- Keeps fingers of 12 mm and spilt screws with 5.6 mm heads off a mains inlet and earth stud when the machine's lid is open.
- Datum: cabinet's left inner face (x), rear panel's inner face (y, forward), base plate's top (z).
- Inlet body: x 18 to 45, y 0 to 22, z 26 to 74; its terminals reach y 30. Earth stud: x 23.5, z 100, reaching y 14.
- To the right turn a gear, from x 50, and a wheel rim, from x 48.5; the guard also walls them off, as far as y 112.
- Between them stands the gear's bearing plate, y 40 to 48, from x 46.5 to the right. Its lower edge slopes from z 4.5 there to z 0 at x 88.5.
- The rear panel's left side flange takes up x 0.5 to 2.5, as far as y 10.
- Base plate threads M4: (56.5, 58) and (56.5, 100).
- A sheet hood, which closes off the gear's space, rests on the guard at z 119, fixed by M4 screws from above at (32.5, 12) and (32.5, 30), with no access to nuts.
- Wires enter from the front.
- No load but a hand's push. 400 a year.

One sheet bent twice does the work: a foot on the base plate, a wall, and a roof over the terminals. It is 1.5 mm galvanised steel, laser-cut, so it needs no paint inside the cabinet.

The wall has little room. It stands at x 43.75 to 45.25, which leaves 1.25 mm to the bearing plate, 3.25 mm to the wheel and 4.75 mm to the gear. There it would cut into the inlet's body, so its rear lower corner is notched with 2 mm around the inlet. The notch also shortens the foot, and below the inlet it opens into the gear's closed space.

The guard is 108 mm long and ends 4 mm from the rear panel. The roof's top lies at z 119 to meet the hood, and its edge stops 4 mm from the cabinet's side and 1.5 mm from the rear panel's flange. None of these gaps passes a finger or a spilt screw. A roof 1.5 mm shorter would leave 5.5 mm at the cabinet's side, and a head of nominal 5.6 mm may measure only 5.3 mm and drop through. The 4 mm are to be checked with a screw. The front stays open for the wires, 82 mm ahead of the terminals.

The foot points away from the terminals, so its two screws go in from above before the wheel is fitted. The bearing plate passes 1 mm above the foot's end. The roof has 5.4 mm holes for clinch nuts, which hold the hood's screws without a spanner below.

The part in FreeCAD (millimetres):

```python
"""Mains guard. A wall and a roof over the inlet and the earth stud; its foot stands on z = 0.
x = 0 is the wall's middle, at the brief's x 44.5; y runs to the rear from the guard's front end, at the brief's y 112.
Places among the constants are the machine's: x from its middle, y from its front, z from the floor."""

import FreeCAD as App
import Part
from FreeCAD import Vector

CLEAR = {2: 2.4, 3: 3.4, 4: 4.5, 5: 5.5}  # ISO 273 medium
CLINCH = {3: (4.2, 6.3, 1.5), 4: (5.4, 7.9, 2)}  # shank, body, height
LENGTH = 450
BASE_Z, BASE_T = 75, 10
SHEET = 1.5  # also the inside radius of its bends
DECK = BASE_Z + BASE_T
INLET = (-92, 135)
INLET_CUT = (27.5, 47.5)
GUARD_FOOT, GUARD_SCREW_OFF = 20, 12
MAINS_GUARD_X, MAINS_GUARD_Y, MAINS_GUARD_TOP, MAINS_GUARD_ROOF = -79, (336, 444), 204, 40.5  # the roof ends 4 from the cabinet's side, to keep out spilt screws
INLET_DEPTH, INLET_ROOM = 24, 2
MAINS_GUARD_SCREW_Y, GEAR_GUARD_SCREW_Y = (348, 390), (418, 436)
MAINS_GUARD_SCREWS = [(MAINS_GUARD_X + GUARD_SCREW_OFF, y) for y in MAINS_GUARD_SCREW_Y]
GEAR_GUARD_SEATS = [(MAINS_GUARD_X - GUARD_SCREW_OFF, y) for y in GEAR_GUARD_SCREW_Y]  # on the mains guard's roof


def drill(shape, places, d, depth):
    """Holes into the faces that the places stand on."""
    return shape.cut([Part.makeCylinder(d / 2, depth, Vector(*p), Vector(0, 0, -1)) for p in places])


def round_edges(shape, middles, radius):
    """Fillets the edges that have their middles at the given points."""
    edges = [e for e in shape.Edges if any(e.CenterOfMass.distanceToPoint(m) < 1e-3 for m in middles)]
    return shape.makeFillet(radius, edges)


(near, far), top = MAINS_GUARD_Y, MAINS_GUARD_TOP - DECK
notch_y, notch_z = LENGTH - INLET_DEPTH - INLET_ROOM, INLET[1] + INLET_CUT[1] / 2 + INLET_ROOM - DECK
width, half = far - near, SHEET / 2

outline = [
    (GUARD_FOOT, 0),
    (-half, 0),
    (-half, top - SHEET),
    (-MAINS_GUARD_ROOF, top - SHEET),
    (-MAINS_GUARD_ROOF, top),
    (half, top),
    (half, SHEET),
    (GUARD_FOOT, SHEET),
]
section = Part.makePolygon([Vector(x, 0, z) for x, z in outline + outline[:1]])
guard = Part.Face(section).extrude(Vector(0, width, 0))

# inside and outside of the two bends
guard = round_edges(guard, [Vector(half, width / 2, SHEET), Vector(-half, width / 2, top - SHEET)], SHEET)
guard = round_edges(guard, [Vector(-half, width / 2, 0), Vector(half, width / 2, top)], 2 * SHEET)

# clears the inlet's body
notch = Part.makeBox(2 * GUARD_FOOT, 2 * (far - notch_y), 2 * notch_z, Vector(-GUARD_FOOT, notch_y - near, -notch_z))
notch = round_edges(notch, [Vector(0, notch_y - near, notch_z)], INLET_ROOM)
guard = guard.cut(notch)

guard = drill(guard, [(x - MAINS_GUARD_X, y - near, SHEET) for x, y in MAINS_GUARD_SCREWS], CLEAR[4], SHEET)
guard = drill(guard, [(x - MAINS_GUARD_X, y - near, top) for x, y in GEAR_GUARD_SEATS], CLINCH[4][0], SHEET)

result = guard.removeSplitter()
Part.show(result)
```
